This base carries the boards and end connectors of a robot controller under a lift-off cover. Datum: x from the plain end, y from the near side, z from the underside.
- M3 board posts, tops z 8: (17|147, 27|123), (50, 61|89), (72|160, 13|137), (83.5, 75), (160, 78), (231, 13|90|137), (282, 13|93|129).
- Heat bar on M3 studs (50, 13|137); M4 earth stud (204, 135); motor leads tied at (235, 40).
- End at x 305: 15-way D-sub shells at y 29, 75, 121, z 18. Above them, connectors across y 20 to 121, z 37 to 51, and the cover's lip, y 20.5 to 129.5, down to z 51.5.
- Cover: inner faces y 1.5 and 148.5, underside z 65.5, inside radius 1.5; M3 screws at x 15.5 and 265.5, z 6.
- M4 screws come from the plate below.
- Load: 1.1 kg; 150 N from a hand, 120 N from a plug.
- 600 a year.

One folded sheet can give the floor, both ends and the cover's screw rails, so I use 1.5 mm 5052-H32, punched and bent. At 600 a year that calls for no die of its own.

The rails are 289 mm long and 11 mm high, and stand 0.1 mm inside the cover, which springs onto them. The end walls can't give way like that, so they get 0.4 mm a side. Their top corners are chamfered 1.5 mm, because square ones would foul the cover's inside radius.

The connector end is open from z 33 up and 112 mm wide, which leaves 1.5 mm on each side of the lip. Below it are three equal D-sub cutouts.

Posts get 4.2 mm clinch holes. Four 5.4 mm holes at (28|262, 13|137) take M4 clinch nuts. The rail holes come within 0.9 mm of the bend and would distort in folding, so they are drilled afterwards. A bridge lanced from the floor holds the cable tie.

The part in CadQuery (millimetres):

```python
"""Chassis."""

from math import radians, sqrt, tan
import cadquery as cq

LENGTH, WIDTH, HEIGHT = 305, 150, 67
MID = WIDTH / 2
SHEET, RADIUS = 1.5, 1.5
BEND = SHEET + RADIUS
RAIL_PLAY, WALL_PLAY = 0.1, 0.4  # a side; the cover springs at the rails, but not at the walls
M3 = 3
M3_CLINCH = 4.2
M4 = 4
M4_CLINCH = 5.4
TOP_BANKS = [44.5 + 78 * i for i in range(3)]
SCREW_X = (15.5, 265.5)
SCREW_Z = 6
LIP = 109
INSET = SHEET + RAIL_PLAY
WALL_W, WALL_H, WALL_CHAMFER = WIDTH - 2 * (SHEET + WALL_PLAY), HEIGHT - SHEET, 1.5
NOTCH, NOTCH_Z = LIP + 3, 33
RAIL, RAIL_H, RAIL_RELIEF = 289, 11, 3
PORT_Y, PORT_Z = [MID + 46 * i for i in (-1, 0, 1)], 18
FEET = [(x, y) for x in (28, 262) for y in (13, WIDTH - 13)]  # M4 nuts for the cabinet plate
EARTH_AT = (204, 135)
TIE_AT, TIE = (235, 40), (18, 4, 3)
NEAR, CROSS, FAR = 13, 90, WIDTH - 13
LEFT_POST, RIGHT_POST, END_POST = 160, 231, 282
BRIDGE_X, BRIDGE_PITCH = 50, 28
PAD_POSTS = [(BRIDGE_X, MID + BRIDGE_PITCH * i / 2) for i in (-1, 1)]
LONG_REST_AT = (sum(TOP_BANKS[:2]) / 2, MID)
SHORT_REST_AT = (LEFT_POST, 78)
AMP_POSTS = [(x, y) for x in (17, 147) for y in (27, WIDTH - 27)] + PAD_POSTS
CPU_POSTS = [(x, y) for x in (72, LEFT_POST) for y in (NEAR, FAR)] + [LONG_REST_AT, SHORT_REST_AT]
HEADER_POST, SWITCH_POST = (END_POST, 93), (END_POST, 129)
IO_POSTS = [(RIGHT_POST, y) for y in (NEAR, CROSS, FAR)] + [(END_POST, NEAR), HEADER_POST, SWITCH_POST]
DECK_POSTS = CPU_POSTS + IO_POSTS
SPREADER_STUDS = [(BRIDGE_X, NEAR), (BRIDGE_X, FAR)]
DSUB = {9: (30.8, 25, 16.4), **dict.fromkeys((15, 26), (39.1, 33.3, 24.7)), 37: (69.3, 63.5, 54.9)}
NOSE_W = 7.9
SLOPE = 10
CUTOUT_MARGIN, CUTOUT_ENDS, CUTOUT_R, CUTOUT_HOLE = 1.75, 0.3, 2, 3.2  # the 15-way shell's cutout is 28.8 x 11.4


def d_corners(ways, margin, ends=0):
    """Corners of a D that stands margin outside the socket's nose, and more at its ends; the wide side is +y."""
    y = NOSE_W / 2 + margin
    x = DSUB[ways][2] / 2 + margin + ends + 0.4
    narrow = x - 2 * y * tan(radians(SLOPE))
    return [(-narrow, -y), (narrow, -y), (x, y), (-x, y)]


def d_shape(ways, margin, radius=2, ends=0):
    corners = d_corners(ways, margin, ends)
    return cq.Sketch().polygon([*corners, corners[0]]).vertices().fillet(radius).reset()


def d_fixings(ways):
    return [(side * DSUB[ways][1] / 2, 0) for side in (-1, 1)]


def d_cutout(ways):
    shape = d_shape(ways, CUTOUT_MARGIN, CUTOUT_R, CUTOUT_ENDS)
    return shape.push(d_fixings(ways)).circle(CUTOUT_HOLE / 2).reset()


def flange(corner, inward, up, length, height):
    """A right-angle bend with its leg; corner is the middle of the outside mould line."""
    normal = cq.Vector(*inward).cross(cq.Vector(0, 0, up))
    outer, inner = (BEND - r * sqrt(0.5) for r in (BEND, RADIUS))
    return (
        cq.Workplane(cq.Plane(origin=corner, xDir=inward, normal=normal))
        .moveTo(BEND, 0)
        .threePointArc((outer, outer), (0, BEND))
        .lineTo(0, height)
        .lineTo(SHEET, height)
        .lineTo(SHEET, BEND)
        .threePointArc((inner, inner), (BEND, SHEET))
        .close()
        .extrude(length / 2, both=True)
    )


chassis = (
    cq.Workplane("XY")
    .moveTo(LENGTH / 2, MID)
    .rect(LENGTH - 2 * BEND, WALL_W)
    .extrude(SHEET)
    .pushPoints([(LENGTH / 2, y) for y in (INSET, WIDTH - INSET)])
    .rect(RAIL + RAIL_RELIEF, 2 * BEND)
    .cutThruAll()
    .pushPoints([
        (LENGTH / 2 + i * (RAIL + RAIL_RELIEF) / 2, MID + j * WALL_W / 2)
        for i in (-1, 1) for j in (-1, 1)
    ])
    .slot2D(2 * (BEND + RAIL_RELIEF), RAIL_RELIEF, 90)
    .cutThruAll()
)
for places, d in ((AMP_POSTS + DECK_POSTS, M3_CLINCH), (FEET, M4_CLINCH), (SPREADER_STUDS, M3), ([EARTH_AT], M4)):
    chassis = chassis.pushPoints(places).circle(d / 2).cutThruAll()
chassis = chassis.pushPoints([TIE_AT]).rect(*TIE[:2]).cutThruAll()

# Lanced bridge for the motor leads' tie
foot, rise = TIE[0] / 2, TIE[2]
arch = [(-foot, 0), (rise - foot, rise), (foot - rise, rise), (foot, 0)]
bridge = (
    cq.Workplane("XZ", origin=(*TIE_AT, 0))
    .polyline(arch + [(x, z + SHEET) for x, z in reversed(arch)])
    .close()
    .extrude(TIE[1] / 2, both=True)
)
chassis = chassis.union(bridge)

# End walls and side rails
chassis = (
    chassis
    .union(flange((0, MID, 0), (1, 0, 0), 1, WALL_W, WALL_H))  # the closed end
    .union(flange((LENGTH, MID, 0), (-1, 0, 0), 1, WALL_W, WALL_H))
    .edges("|X")
    .edges(">Z")
    .chamfer(WALL_CHAMFER)
    .union(flange((LENGTH / 2, INSET, 0), (0, 1, 0), 1, RAIL, RAIL_H))
    .union(flange((LENGTH / 2, WIDTH - INSET, 0), (0, -1, 0), 1, RAIL, RAIL_H))
)

notch = (
    cq.Workplane("YZ", origin=(LENGTH, 0, 0))
    .moveTo(MID, NOTCH_Z + HEIGHT / 2)
    .rect(NOTCH, HEIGHT)
    .extrude(-SHEET)
)
ports = (
    cq.Workplane("YZ", origin=(LENGTH, 0, 0))
    .pushPoints([(y, PORT_Z) for y in PORT_Y])
    .placeSketch(d_cutout(15))
    .extrude(-SHEET)
)
screws = (
    cq.Workplane("XZ")
    .pushPoints([(x, SCREW_Z) for x in SCREW_X])
    .circle(M3_CLINCH / 2)
    .extrude(-WIDTH)
)

result = chassis.cut(notch).cut(ports).cut(screws)
```
